This plate closes a combat robot's underside, 610 × 670 mm, below a frame whose foot is 25 mm above the arena; at least 15 mm must stay clear, and mass is critical. From the middle of its front edge (x right, y back), M5 screws join bulkheads (0/±142, 22.5/647.5), rails (±216, 60/230/400/522/620), walls (±282.5, 60/245/425/610), beam (−150/−70/10/90/170, 311), stiffener (−168/−100/168, 526) and contactor (−190, 331; −114, 375), and four M8 hold the weapon motor (−74/12, 185.6/281.6) against 650 N of chain pull. A battery tray comes out downward: its upper part is 280 × 108 about (42, 399), with strap feet 20 wide and 162 long at x −24 and 108, plugs behind it span x −69 to 153 with leads to y 510, and M5 screws hold it at (−74/42/158, 328) and (−63/42/147, 526). Make one.

Everything on the floor is a flat outline or a through hole, so it is one laser-cut sheet. I choose 3 mm 6061: the blank weighs 0.61 × 0.67 × 0.003 × 2,700 = 3.3 kg, against 9.6 kg in steel. Its underside is 22 mm above the arena, which leaves room for screw heads and the tray.

- The hatch is 283 × 120 mm, so the tray has 1.5 mm at each end. Two notches, 23 mm wide, let the strap feet through without widening the whole opening.
- Behind the packs the opening runs on, 230 mm wide, to y 512.5. The plugs and leads can then drop with the tray.
- The three front tray holes are 6.4 mm, for press-in nuts, because the inside can't be reached once the robot is closed. The rear tray screws pass through plain holes into the stiffener, which backs the sheet behind the opening.

The model, in build123d:

```python
"""Floor."""

import math
from build123d import *

WIDTH = 610
LENGTH = 670
RIM_W = 45
FLOOR_T = 3
RIM_SCREW_IN = RIM_W / 2
RIM_SCREW_X = (-142, 0, 142)
SIDE_SCREW_X = WIDTH / 2 - RIM_SCREW_IN
FLOOR_SIDE_Y, FLOOR_RAIL_Y = (60, 245, 425, 610), (60, 230, 400, 522, 620)
BEAM_Y = 311
BEAM_SCREW_X = (-150, -70, 10, 90, 170)
STIFFENER_W = 20
STIFFENER_Y = 514
STIFFENER_SCREW_X = (-168, -100, 168)
RAIL_X = 210
RAIL_T = 12
RAIL_MID = RAIL_X + RAIL_T / 2
CHAIN_08B = dict(pitch=12.7, roller=8.51, inner=7.75, over=11.3, pin=4.45, pin_l=17, high=11.81, waist=9.4, plate=1.55, tooth=7.2)


def pitch_radius(chain, teeth):
    return chain["pitch"] / 2 / math.sin(math.pi / teeth)


def chain_reach(chain, n1, n2, links, rise):
    """How far apart along y two sprockets stand, whose heights differ by rise."""
    r1, r2, c = pitch_radius(chain, n1), pitch_radius(chain, n2), links * chain["pitch"] / 2
    for _ in range(40):
        a = math.asin((r1 - r2) / c)
        c = (links - n1 * (0.5 + a / math.pi) - n2 * (0.5 - a / math.pi)) * chain["pitch"] / 2 / math.cos(a)
    return math.sqrt(c * c - rise * rise)


ROTOR = (-167, 125)
MOTOR_Z = 90
ROTOR_TEETH = 30
MOTOR_TEETH = 15
WEAPON_LINKS = 86
WEAPON_MOTOR = (ROTOR[0] + chain_reach(CHAIN_08B, ROTOR_TEETH, MOTOR_TEETH, WEAPON_LINKS, ROTOR[1] - MOTOR_Z), MOTOR_Z)
SLED_SLOTS = [(x, s * 48) for x in (-74, 12) for s in (-1, 1)]
PACK = (132, 108, 96)
PACK_X = 42
PACK_Y = 399
TRAY_T = 4
PAD_T = 6
PAD_SQUEEZE = 2
TRAY_L = 2 * (PACK[0] + PAD_T - PAD_SQUEEZE)
STRAP_W = 20
STRAP_BOLT_Y = 71
STRAP_FOOT_Y = 81
HATCH_Y = 60
HATCH_ROOM = 1.5
PLUG_HATCH_W = 230
TRAY_SCREW_X = ((-116, 0, 116), (-105, 0, 105))
CONTACTOR_AT = (-152, 353)
CONTACTOR_SCREW = (38, 22)
CLEAR = {3: 3.4, 4: 4.5, 5: 5.5, 6: 6.6, 8: 9, 10: 11, 12: 13.5}
CLINCH_HOLE = 6.4


def outline(points, radius=0):
    with BuildSketch(mode=Mode.PRIVATE) as sketch:
        with BuildLine():
            Polyline(*points, close=True)
        make_face()
        if radius:
            fillet(sketch.vertices(), radius)
    return sketch.sketch


def window(x0, y0, x1, y1, radius):
    return outline([(x0, y0), (x1, y0), (x1, y1), (x0, y1)], radius)


FLOOR_SCREWS = [(x, y) for x in RIM_SCREW_X for y in (RIM_SCREW_IN, LENGTH - RIM_SCREW_IN)] + [(s * RAIL_MID, y) for s in (-1, 1) for y in FLOOR_RAIL_Y] + [(x, BEAM_Y) for x in BEAM_SCREW_X]
SIDE_FLOOR_SCREWS = [(s * SIDE_SCREW_X, y) for s in (-1, 1) for y in FLOOR_SIDE_Y]
SLED_BOLTS = [(x, WEAPON_MOTOR[0] + y) for x, y in SLED_SLOTS]
STIFFENER_ROW = STIFFENER_Y + STIFFENER_W - 8
STIFFENER_SCREWS = [(x, STIFFENER_ROW) for x in STIFFENER_SCREW_X]
FRONT_TRAY_SCREWS, REAR_TRAY_SCREWS = ([(PACK_X + x, y) for x in row] for row, y in zip(TRAY_SCREW_X, (PACK_Y - STRAP_BOLT_Y, STIFFENER_ROW)))
CONTACTOR_SCREWS = [(CONTACTOR_AT[0] + s * CONTACTOR_SCREW[0], CONTACTOR_AT[1] + s * CONTACTOR_SCREW[1]) for s in (-1, 1)]


def plan():
    return window(-WIDTH / 2, 0, WIDTH / 2, LENGTH, 3)


with BuildPart() as floor:
    with BuildSketch():
        add(plan())
        with Locations((PACK_X, PACK_Y)):  # the hatch, with notches for the straps' feet
            RectangleRounded(TRAY_L + 2 * (TRAY_T + HATCH_ROOM), 2 * HATCH_Y, 4, mode=Mode.SUBTRACT)
            with GridLocations(PACK[0], 0, 2, 1):
                RectangleRounded(STRAP_W + 2 * HATCH_ROOM, 2 * (STRAP_FOOT_Y + HATCH_ROOM), 2, mode=Mode.SUBTRACT)
        add(window(PACK_X - PLUG_HATCH_W / 2, PACK_Y, PACK_X + PLUG_HATCH_W / 2, STIFFENER_Y - HATCH_ROOM, 6), mode=Mode.SUBTRACT)
        screws = FLOOR_SCREWS + SIDE_FLOOR_SCREWS + CONTACTOR_SCREWS + STIFFENER_SCREWS + REAR_TRAY_SCREWS
        for d, spots in ((CLEAR[5], screws), (CLINCH_HOLE, FRONT_TRAY_SCREWS), (CLEAR[8], SLED_BOLTS)):
            with Locations(*spots):
                Circle(d / 2, mode=Mode.SUBTRACT)
    extrude(amount=FLOOR_T)

result = floor.part
```
